In an electric cylinder the piston carries the ball nut. As the screw turns, the piston must slide and not turn with it. A small key on the piston's side, running in a groove of the barrel, does this.

Distances are from the screw's axis. The barrel's bore is 80 mm. Its groove is 12.3 mm wide with the floor at 44.5, in aluminium. The piston has a bed for the key, 28 mm long and 12 wide with round ends, its floor at 34. Two M4 threads, 8 deep, lie 14 mm apart along it. Torque reaches 9.5 N m either way; carrying the load takes about 1 N m on average and up to 2 N m. The key slides 220 mm at up to 500 mm/s, for hours a day, and must neither score the groove nor need oil. 240 a year; it should be cheap to replace.

Acetal slides on aluminium without oil, and it wears before the barrel does. Its strength allows the peak load: 9.5 N m at 42 mm radius is 226 N. The key's straight side is 16 mm long and touches the groove over about 4.7 mm of height, so the pressure is 3 MPa.

Wear leaves plain acetal no margin, though. The average 1 N m presses with 0.32 MPa, and full strokes that peak at 500 mm/s average 320, which makes 0.1 MPa·m/s. Dry, plain acetal stands about 0.1 for hours on end, and at 2 N m the key would see 0.2. The key is therefore made of PTFE-filled acetal, which stands nearly 0.3. The filling costs some strength, but 3 MPa stays far below what is left.

The outline is the bed's less 0.1, so 27.9 × 11.9 with round ends. The bed takes the torque, and the two screws only hold the key down. In the groove 0.4 of play remains. That lets the piston turn by about half a degree, or 0.015 mm of travel on a 10 mm lead.

At 10.2 thick it stops 0.3 short of the groove's floor. The M4 heads sink 4.5 deep so that they never touch the barrel, which leaves walls of 1.95 beside them.

Profile and counterbores are milled from one side of the stock, and the back is faced to thickness.

CAD program (CadQuery, mm):

```python
"""Guide block, of PTFE-filled acetal. z = 0 is the face on the bed's floor, 34 mm from the screw's axis; z points outward and x runs along the screw."""

import cadquery as cq

CLEAR = {3: 3.4, 4: 4.5, 5: 5.5, 6: 6.6, 8: 9, 10: 11}
COUNTERBORE = {4: (8, 4.5), 6: (11, 6.5), 8: (14, 8.5), 10: (17, 11)}  # across, deep
KEYWAY_X = 44.5
BLOCK_L = 28
BLOCK_W = 12
BLOCK_X = 34
BLOCK_PITCH = 14
BLOCK_M = 4
BLOCK_T = KEYWAY_X - BLOCK_X - 0.3
BLOCK_HOLES = [(-BLOCK_PITCH / 2, 0), (BLOCK_PITCH / 2, 0)]


def block_outline(play):
    return cq.Workplane("XY").slot2D(BLOCK_L - play, BLOCK_W - play)


result = (
    block_outline(0.1)
    .extrude(BLOCK_T)
    .faces(">Z")
    .workplane(origin=(0, 0, BLOCK_T))
    .pushPoints(BLOCK_HOLES)
    .cboreHole(CLEAR[BLOCK_M], *COUNTERBORE[BLOCK_M])
)
```
